This bracket is the fixed half of the universal joint at the foot of a platform's leg.

- It sits on a flat 12 mm steel plate, which will be drilled to suit. Room on the plate is 100 × 80 mm. It must come off and go back to the same place.
- The pivot centre is 52.3 mm above the plate. The joint's middle position leans 15° from upright, towards the leg.
- Two trunnions come in from outside along the level pivot axis. Each has an 18 mm pilot, a 30 mm square flange that seats 32 mm from the centre, and four M4 screws on a 22 mm square. Along this axis, 23 mm on either side of the centre must stay clear.
- The moving fork swings 30° about both axes and sweeps to 35.4 mm below the centre, square to the lean.

Worst load: 4.2 kN along the leg, push or pull, at up to 25° of swing. Indoors. 180 a year.

The leg pulls sideways on the ears when it swings, and that is their worst load. At 25°, 1.8 kN bends one ear over 36 mm. On a section 9 × 32 mm this gives 148 MPa, and the pins' overhang and the pull add about 71. In a block this thick, S235 yields at about 215 MPa, so the worst blow just reaches yield at the ear's root. Mild steel gives a little there and doesn't crack, but the bracket must be checked after such a blow.

The bracket is milled from one block of S235 and blackened. The sole is 90 × 72 mm. Its top slopes by 15° and lies 36 mm below the pivot, just clear of the fork's sweep. The ears rise square to this slope, so their bores are cut from the side.

Two M8 screws sit in counterbores behind the ears, where a key reaches them past the leg. Two blind 6 mm pin holes, 72 mm apart, bring the bracket back to the same place after service.

CAD program (CadQuery, mm):

```python
"""Foot bracket."""

import math
import cadquery as cq

LEAD_IN = 0.5
CLEAR = {2.5: 2.9, 3: 3.4, 4: 4.5, 5: 5.5, 6: 6.6, 8: 9}  # ISO 273 medium
DRILL_POINT = 140
SQUARE = ((1, 1), (-1, 1), (-1, -1), (1, -1))
SEAT_SLOPE = 15
EAR_IN, EAR_OUT, EAR_W, EAR_R = 23, 32, 32, 5
EAR_BORE, EAR_SCREW = 18, 11
FOOT_W, FOOT_L, FOOT_R, FOOT_MID, FOOT_CLEAR = 90, 72, 3, 17.5, 36
FOOT_THREAD, FOOT_SCREW, FOOT_SCREW_SEAT, FOOT_SINK_D, FOOT_DOWEL = 8, (36, -26), 14, 14, (36, 20)  # the screws stand clear of the leg
DOWEL_D = 6
DOWEL_DEPTH = 7


def corners(x, y=None):
    return [(a * x, b * (x if y is None else y)) for a, b in SQUARE]


def spun(*outline):
    """A solid of revolution about Z through the corners (radius, z)."""
    return cq.Workplane("XZ").polyline(outline).close().revolve(360, (0, 0, 0), (0, 1, 0))


def point_of(d):
    return d / 2 / math.tan(math.radians(DRILL_POINT / 2))


def reamed(d, depth, chip_room=1):
    """A blind dowel hole from z = 0 up, with a lead-in."""
    core, floor = d - 0.2, depth + chip_room
    return spun(
        (0, 0),
        (d / 2 + LEAD_IN, 0),
        (d / 2, LEAD_IN),
        (d / 2, depth),
        (core / 2, depth),
        (core / 2, floor),
        (0, floor + point_of(core)),
    )


def ears(root):
    """Two ears with rounded corners at the tips, from root below the pivot.

    The trunnion bore and four M4 in each ear.
    """
    return (
        cq.Workplane("YZ", origin=(EAR_IN, 0, 0))
        .moveTo(0, (EAR_W / 2 - root) / 2)
        .rect(EAR_W, root + EAR_W / 2)
        .moveTo(0, 0)
        .circle(EAR_BORE / 2)
        .pushPoints(corners(EAR_SCREW))
        .circle(2)
        .extrude(EAR_OUT - EAR_IN)
        .edges("|X and >Z")
        .fillet(EAR_R)
        .faces(">X")
        .edges(cq.selectors.RadiusNthSelector(-1))
        .chamfer(LEAD_IN)
        .mirror("YZ", union=True)
    )


FOOT_SCREWS, FOOT_DOWELS = ([(side * x, y) for side in (-1, 1)] for x, y in (FOOT_SCREW, FOOT_DOWEL))
FOOT_SLOPE = cq.Location((0, 0, FOOT_MID), (1, 0, 0), -SEAT_SLOPE)
FOOT_PIVOT = FOOT_SLOPE * cq.Location((0, 0, FOOT_CLEAR))


def make_foot_bracket():
    rise = FOOT_L / 2 * math.tan(math.radians(SEAT_SLOPE))
    foot = (
        cq.Workplane("YZ")
        .polyline([
            (-FOOT_L / 2, 0),
            (FOOT_L / 2, 0),
            (FOOT_L / 2, FOOT_MID - rise),
            (-FOOT_L / 2, FOOT_MID + rise),
        ])
        .close()
        .extrude(FOOT_W / 2, both=True)
        .edges("|Z")
        .fillet(FOOT_R)
    )
    foot = (
        foot.copyWorkplane(cq.Workplane("XY", origin=(0, 0, 2 * FOOT_MID)))
        .pushPoints(FOOT_SCREWS)
        .cboreHole(CLEAR[FOOT_THREAD], FOOT_SINK_D, 2 * FOOT_MID - FOOT_SCREW_SEAT)
    )
    dowel = reamed(DOWEL_D, DOWEL_DEPTH + 1)
    for x, y in FOOT_DOWELS:
        foot = foot.cut(dowel.translate((x, y, 0)))
    return foot.union(cq.Workplane(obj=ears(FOOT_CLEAR + 1).val().moved(FOOT_PIVOT)))


result = make_foot_bracket()
```
